In a dispensing robot's head this part carries the upright plate of the vertical axis on two ribs that rise from the cross slide. With x = 0 at the head's middle, y = 0 at the inside of its rear cover and z = 0 on the ribs, these are 8 mm thick, at y = 12.5 and 62.5, with M4 threads at x = -10 and 20 and a 3 mm pin at x = 5; the plate's rear face stands at y = 98, with M4 threads at x = ±28, z = 20 and 42, and 5 mm pins at z = 31. About 2.5 kg hangs 26 mm ahead of that face and a 2 kg tool 104 mm ahead, all accelerating sideways at 5 m/s²; rear and side covers, 77 mm apart inside, are screwed on too, through 3.4 mm holes at z = 5, at x = ±10 in the rear one and y = 40 in each side one, and the yearly need is 400.

The vertical axis is only as upright as the two faces of this part are square. Standard 100 x 50 x 12 angle in 6061-T6 already has the shape, so a 77 mm length is sawn off and 2 mm is milled from each outer face. That costs far less cutting than a solid block.

The legs end up 10 mm thick. The overhung masses bend the lower leg most at the front rib, 35.5 mm behind the plate: 25 x 61.5 + 20 x 139.5 = 4,300 N mm. On the 64 x 10 mm left beside the holes that is under 5 MPa. The thickness serves stiffness, the pin holes, 6.5 mm deep, and the M3 threads in the edges for the covers.

Each face gets its pin holes in the set-up that mills it. One hole of each pair is round and the other 1 mm longer, pointing at the first, so the pins set position and angle without fighting over their spacing.

CAD program (FreeCAD, mm):

```python
"""Head angle."""

import FreeCAD as App
import Part
from FreeCAD import Vector

UP = Vector(0, 0, 1)
DOWN = Vector(0, 0, -1)
FRONT = Vector(0, 1, 0)
BACK = Vector(0, -1, 0)
SIDES = (-1, 1)
PITCH = {2: 0.4, 3: 0.5, 4: 0.7, 6: 1}
CLEAR = {2: 2.4, 3: 3.4, 4: 4.5, 6: 6.6}
DOWEL_D = 5
DOWEL_DEPTH = 6.5
SMALL_DOWEL_D = 3  # in the cross slide's narrow ribs
LEAD_IN = 0.5
SLIP = 0.04
DOWEL_PLAY = 1  # the second dowel of each pair stands in a hole so much longer, which points at the first
SHEET = 1.5
X_AXIS_Y = 99
CARRIAGE_SHIFT = 5
CARRIAGE_W = 58
RIB_T = 8
RIB_X = (CARRIAGE_W - RIB_T) / 2
RIB_SCREW = 15
HEAD_W = 80
HEAD_Y = 60
INNER_HALF = HEAD_W / 2 - SHEET
HOOD_SCREW_X = 10
ANGLE_W, ANGLE_H, ANGLE_T, ANGLE_BOLT_X, ANGLE_BOLTS_Z, ANGLE_DOWEL_Z, ANGLE_SIDE_Y = 98, 48, 10, 28, (20, 42), 31, 40


def square(a, b):
    """The four corners of a hole pattern a by b."""
    return [(i * a / 2, j * b / 2) for i in SIDES for j in SIDES]


def drilled(part, d, depth, face, points):
    """Holes into the face that looks this way."""
    return part.cut([Part.makeCylinder(d / 2, depth, p, face * -1) for p in points])


def tapped(part, size, depth, face, points):
    """Tapped holes; the core is drilled two pitches deeper."""
    part = drilled(part, size, depth, face, points)
    return drilled(part, size - PITCH[size], depth + 2 * PITCH[size], face, points)


def countersunk(part, d, hole, face, points):
    return part.cut([Part.makeCone(d / 2, hole / 2, (d - hole) / 2, p, face * -1) for p in points])


def seat(part, d, depth, face, points):
    """Reamed or bored holes, H7, with a lead-in."""
    part = drilled(part, d, depth, face, points)
    return countersunk(part, d + 2 * LEAD_IN, d, face, points)


def long_hole(d, depth):
    """A long hole along y with its lead-in, from z = 0 up."""
    r = d / 2
    center = Vector(0, DOWEL_PLAY / 2, 0)
    end = Part.makeCylinder(r, depth, center, UP, 180)
    end = end.fuse(Part.makeCone(r + LEAD_IN, r, LEAD_IN, center, UP, 180))
    section = [(-r - LEAD_IN, 0), (r + LEAD_IN, 0), (r, LEAD_IN), (r, depth), (-r, depth), (-r, LEAD_IN)]
    corners = [Vector(x, -DOWEL_PLAY / 2, z) for x, z in section]
    middle = Part.Face(Part.makePolygon(corners + corners[:1])).extrude(Vector(0, DOWEL_PLAY, 0))
    return middle.fuse([end, end.rotated(Vector(0, 0, 0), UP, 180)]).removeSplitter()


def dowel_holes(part, d, depth, face, points):
    """For a pair of dowels that stand in the other piece: a reamed hole and a long hole, each with a lead-in."""
    first, second = points
    part = seat(part, d, depth, face, [first])
    along = (second - first).normalize()
    inward = face * -1
    turn = App.Rotation(along.cross(inward), along, inward, "ZYX")
    slot = long_hole(d + SLIP, depth)
    return part.cut(slot.transformed(App.Placement(second, turn).toMatrix()))


ANGLE_SCREWS = [Vector(CARRIAGE_SHIFT + x, X_AXIS_Y - HEAD_Y - SHEET + y, ANGLE_T) for x, y in square(2 * RIB_SCREW, 2 * RIB_X)]
ANGLE_DOWELS = [Vector(CARRIAGE_SHIFT, X_AXIS_Y - HEAD_Y - SHEET + s * RIB_X, 0) for s in SIDES]
ANGLE_BOLTS = [Vector(s * ANGLE_BOLT_X, ANGLE_W - ANGLE_T, z) for s in SIDES for z in ANGLE_BOLTS_Z]
BACK_DOWELS = [Vector(s * ANGLE_BOLT_X, ANGLE_W, ANGLE_DOWEL_Z) for s in SIDES]


def angle_section(x):
    points = [(0, 0), (ANGLE_W, 0), (ANGLE_W, ANGLE_H), (ANGLE_W - ANGLE_T, ANGLE_H), (ANGLE_W - ANGLE_T, ANGLE_T), (0, ANGLE_T)]
    corners = [Vector(x, y, z) for y, z in points]
    return Part.Face(Part.makePolygon(corners + corners[:1]))


angle = angle_section(-INNER_HALF).extrude(Vector(2 * INNER_HALF, 0, 0))
inner_corner = Vector(0, ANGLE_W - ANGLE_T, ANGLE_T)
angle = angle.makeFillet(3, [e for e in angle.Edges if e.CenterOfMass.distanceToPoint(inner_corner) < 0.01])
angle = drilled(angle, CLEAR[4], ANGLE_T, UP, ANGLE_SCREWS)
angle = drilled(angle, CLEAR[4], ANGLE_T, BACK, ANGLE_BOLTS)
angle = dowel_holes(angle, SMALL_DOWEL_D, DOWEL_DEPTH, DOWN, ANGLE_DOWELS)
angle = dowel_holes(angle, DOWEL_D, DOWEL_DEPTH, FRONT, BACK_DOWELS)
angle = tapped(angle, 3, 6, BACK, [Vector(s * HOOD_SCREW_X, 0, ANGLE_T / 2) for s in SIDES])
for s in SIDES:
    angle = tapped(angle, 3, 6, Vector(s, 0, 0), [Vector(s * INNER_HALF, ANGLE_SIDE_Y, ANGLE_T / 2)])

result = angle.removeSplitter()
Part.show(result)
```
